Rain must not get in where a window motor meets its gear housing. We need a seal for that joint.

The origin is the motor shaft's axis, in the plane of the joint. The housing has a recess 1.55 mm deep. Its outline is a 44 mm circle cut to 28 mm across flats, with 4 mm corners, plus a lobe of 5 mm radius, where the wires pass, whose centre runs from X 0, Y -8.5 mm to X 23, Y -8 mm. Inside it opens a deeper pocket of 39 mm, 23 mm across flats, with a lobe of 2.5 mm radius along the same line. A flat steel flange closes the recess and seats on the rim round it, pulled down by two screws 51 mm apart.

The motor's brush holder fills the pocket to within 0.5 mm. Grease, water and -30 to 80 °C all apply. 100,000 a year.

The flange seats on the rim, so the recess alone sets how far the seal is squeezed and the screws cannot overdo it. A thickness of 2 mm in a depth of 1.55 mm gives 0.45 mm, or 22 %, enough to bridge small unevenness between two screws that are far apart.

The outline follows the recess with 0.25 mm of clearance all round and keeps the same distance from the pocket, so it drops in without being stretched. That leaves a band 2 mm wide, including round the wires' lobe. Squeezed, the band is slightly fuller than the recess, and the surplus can bulge toward the open pocket.

Nitrile rubber stands up to both grease and water. As the part is flat, with one thickness throughout, it is cut from sheet with a steel-rule die and needs no mould. The lobe on one side also shows which way round it goes.

The part in FreeCAD (millimetres):

```python
"""Motor gasket. Z 0 is the recess's floor, 1.55 mm below the joint; +Z points to the motor."""

from math import sqrt

import FreeCAD as App
import Part
from FreeCAD import Vector

BRUSH_POCKET = (39, 23)
WIRE_WAY = [(0, -8.5, 2.5), (23, -8, 2.5)]
GASKET_T = 2
GASKET_SEAT = (44, 28)


def plate(curves):
    wire = Part.Wire([curve.toShape() for curve in curves])
    return Part.Face(wire).extrude(Vector(0, 0, GASKET_T))


def belt(circles, grow=0):
    """A slot around two circles of the same radius."""
    (ax, ay, r), (bx, by, _) = circles
    a = Vector(ax, ay, 0)
    b = Vector(bx, by, 0)
    along = (b - a) * ((r + grow) / (b - a).Length)
    side = Vector(-along.y, along.x, 0)
    return plate([
        Part.LineSegment(a - side, b - side),
        Part.Arc(b - side, b + along, b + side),
        Part.LineSegment(b + side, a + side),
        Part.Arc(a + side, a - along, a - side),
    ])


def flatted(d, across):
    y = across / 2
    x = sqrt((d / 2) ** 2 - y**2)
    body = plate([
        Part.LineSegment(Vector(-x, -y, 0), Vector(x, -y, 0)),
        Part.Arc(Vector(x, -y, 0), Vector(d / 2, 0, 0), Vector(x, y, 0)),
        Part.LineSegment(Vector(x, y, 0), Vector(-x, y, 0)),
        Part.Arc(Vector(-x, y, 0), Vector(-d / 2, 0, 0), Vector(-x, -y, 0)),
    ])
    upright = [e for e in body.Edges if e.BoundBox.ZLength > GASKET_T / 2]
    return body.makeFillet(4, upright)


def lobed(d, across):
    """A flatted round with a lobe where the wires pass."""
    lobe = belt(WIRE_WAY, (d - BRUSH_POCKET[0]) / 2)
    return flatted(d, across).fuse(lobe).removeSplitter()


gasket = lobed(*[size - 0.5 for size in GASKET_SEAT]).cut(
    lobed(*[size + 0.5 for size in BRUSH_POCKET])
)

result = gasket
Part.show(result)
```
